A gantry's runway is made of two lengths of rectangular steel tube, 114.3 x 228.6 mm with a 7.94 mm wall and 4 mm inside corners, which are butt-welded all round across a 6 mm gap. We need the part that sits inside the joint, lines up the two ends and backs the weld, which carries a loaded bridge and is closed for good afterwards. Only the longer tube has a vent hole, so air must pass from one tube to the other; 80 are needed a year.

The joint needs a solid floor under a 6 mm root gap and must still let air through. A ring laser-cut from 19.05 mm S235 plate does both, and it welds like the tube.

Its outside is 98.22 x 212.52 mm. That leaves 0.1 mm a side in a bore of nominal size, close enough to line up the walls; for a tighter tube the ring must be ground to fit. The corners have the bore's own 4 mm radius, so the weld is backed there too.

The thickness covers the gap and reaches 6.5 mm into each tube: (19.05 − 6) / 2. The ring is 20 mm deep behind the root, so the arc can't burn through it. The open middle, 58 x 173 mm, joins the two air spaces, and the shorter tube needs no vent of its own.

The model, in build123d:

```python
"""Backing ring."""

from collections import namedtuple
from build123d import *

T8 = 7.94
T19 = 19.05
Tube = namedtuple("Tube", "w h wall r")
RUNWAY = Tube(114.3, 228.6, T8, 12)
RING_WALL = 20
RING_PLAY = 0.2
CUT = Mode.SUBTRACT

w, h = (size - 2 * RUNWAY.wall - RING_PLAY for size in RUNWAY[:2])
with BuildPart() as ring:
    with BuildSketch():
        RectangleRounded(w, h, RUNWAY.r - RUNWAY.wall)
        RectangleRounded(w - 2 * RING_WALL, h - 2 * RING_WALL, 5, mode=CUT)
    extrude(amount=T19 / 2, both=True)

result = ring.part
```
